- A hand-turned plywood table, painted underneath, passes over a press's support. This part lies between the two and takes the press force from the table.
- Datum: the machined top of the support, a steel tube with a flat 500 mm long and 47 mm wide.
- The table's underside runs 13.7 mm above it. Between strokes the gap over this part should be 0.1 to 0.3 mm; high spots of the table may rub.
- The support holds three M5 rivet nuts on its centre line, at -180, 0 and +180 mm. Their heads are 7.9 mm across and stand 0.6 mm proud.
- Load: up to about 2.4 kN pressed straight down, mostly on the middle 250 mm, with the table at rest.
- No grease: cards are handled just above.
- 600 pieces a year.

It has to bear a load at rest and let painted wood rub now and then without grease. UHMW-PE slides dry and does not scratch the paint. With 37 mm of flat width over 250 mm, 2.4 kN makes 0.26 MPa, which is very little for it.

The bar is 480 x 40 mm, inside the support's flat. Its thickness sets the gap, so it is sawn from flat bar and then milled to 13.5 mm, which leaves 0.2 mm under the table. A 1.5 mm chamfer round the top lets a high spot ride up rather than catch.

The screws must never touch the table. Counterbores of 11 mm go halfway down, so a 3.7 mm pan head ends 3 mm below the surface. Underneath, recesses 9 mm wide and 1 mm deep clear the rivet nuts' heads, and the bar lies flat on the steel.

CAD program (build123d, mm):

```python
"""Slide."""

from build123d import *

SLIDE_L, SLIDE_W, SLIDE_T, SLIDE_EDGE, SLIDE_SCREW_X = 480, 40, 13.5, 1.5, (-180, 0, 180)
SLIDE_BORE = 11
SLIDE_RECESS = 1
RIVET_NUT_SEAT = 9
CLEAR = {3: 3.4, 4: 4.5, 5: 5.5, 6: 6.6, 8: 9, 10: 11, 12: 13.5}
CUT = Mode.SUBTRACT
MIDDLE = [(0, 0)]


def slab(w, h, z0, z1, at=MIDDLE, r=0, on=Plane.XY, mode=Mode.ADD):
    """Rectangular pads or pockets with corner radius r, from z0 to z1 over the plane."""
    with BuildSketch(on.offset(z0)) as outline:
        with Locations(*at):
            RectangleRounded(w, h, r) if r else Rectangle(w, h)
    extrude(outline.sketch, amount=z1 - z0, dir=on.z_dir, mode=mode)


def boss(d, z0, z1, at=MIDDLE, on=Plane.XY, mode=Mode.ADD):
    with Locations(*[on.location * Pos(x, y, (z0 + z1) / 2) for x, y in at]):
        Cylinder(d / 2, abs(z1 - z0), mode=mode)


def drill(d, at=MIDDLE, z0=-2000, z1=2000, on=Plane.XY):
    boss(d, z0, z1, at, on, CUT)


with BuildPart() as slide:
    slab(SLIDE_L, SLIDE_W, 0, SLIDE_T)
    chamfer(slide.edges().group_by(Axis.Z)[-1], SLIDE_EDGE)
    holes = [(x, 0) for x in SLIDE_SCREW_X]
    drill(CLEAR[5], holes)
    drill(SLIDE_BORE, holes, SLIDE_T / 2, SLIDE_T)
    drill(RIVET_NUT_SEAT, holes, 0, SLIDE_RECESS)

result = slide.part
```
